A gripper jaw has two legs, and this member ties them together and takes the push of the jaw's cylinder. Datum: midway between the legs, on the member's own centre line.

- The legs' inner faces are 680 mm apart and 60 mm wide in the jaw's direction of travel.
- A lug joined to the top, in the middle, carries the cylinder's rod 70 mm above the centre line. It pushes or pulls with up to 1.2 kN in the direction of travel.
- With the jaw shut, the gripper's frame ends 40 mm from the centre line.
- On the inner face, an ear for a link takes up to 0.8 kN, 225 or 315 mm from the middle.
- A sensor lead runs over the top near one leg, and needs a fixing point. Left and right jaws have it at opposite ends.
- It is welded in and painted.
- 80 a year.

The rod pulls above the centre line, so the member is both bent and twisted. A closed tube handles both: 50 × 60 × 3 mm in S235. As a beam on two supports it sees 1,200 × 680 / 4 = 204 Nm from the rod. The ear, at 225 mm from the middle and so 115 mm from a leg, adds up to 800 × 115 / 2 = 46 Nm there. The 250 Nm give 27 MPa, and the tube bends by 0.22 mm. The twist of 84 Nm adds less than 3 MPa of shear.

It is 50 mm deep in the direction of travel. That leaves 15 mm to the frame with the jaw shut, and the tube stays inside the legs' 60 mm.

Both ends are sawn square at 680 mm and butt against the legs. There is a 5 mm vent underneath. Two M4 holes on top, 310 mm to either side, let one part serve both jaws.

The model, in OpenSCAD:

```openscad
// Jaw cross.

$fn = 96;

FRAME_W = 780;
TUBE_W = 50;
TUBE_R = 6;
TUBE_WALL = 3;
VENT = 5;
JAW_TUBE = 60;
TIE_HOLE = 4;
TIE_Y = 310;
eps = 0.1;

module rounded_rectangle(width, depth, radius) {
    offset(r = radius)
        square([width - 2 * radius, depth - 2 * radius], center = true);
}

module tube(width, depth, wall, radius) {
    difference() {
        rounded_rectangle(width, depth, radius);
        rounded_rectangle(width - 2 * wall, depth - 2 * wall, radius - wall);
    }
}

// A hole through the wall whose middle is at the origin.
module wall_hole(d, wall) {
    cylinder(d = d, h = wall + 2 * eps, center = true);
}

difference() {
    rotate([90, 0, 0])
        linear_extrude(height = FRAME_W - 2 * TUBE_W, center = true)
            tube(TUBE_W, JAW_TUBE, TUBE_WALL, TUBE_R);

    translate([0, 0, -(JAW_TUBE - TUBE_WALL) / 2])
        wall_hole(VENT, TUBE_WALL);

    // Tapped holes of the tie mounts, through the tube's wall.
    for (y = [-TIE_Y, TIE_Y])
        translate([0, y, (JAW_TUBE - TUBE_WALL) / 2])
            wall_hole(TIE_HOLE, TUBE_WALL);
}
```
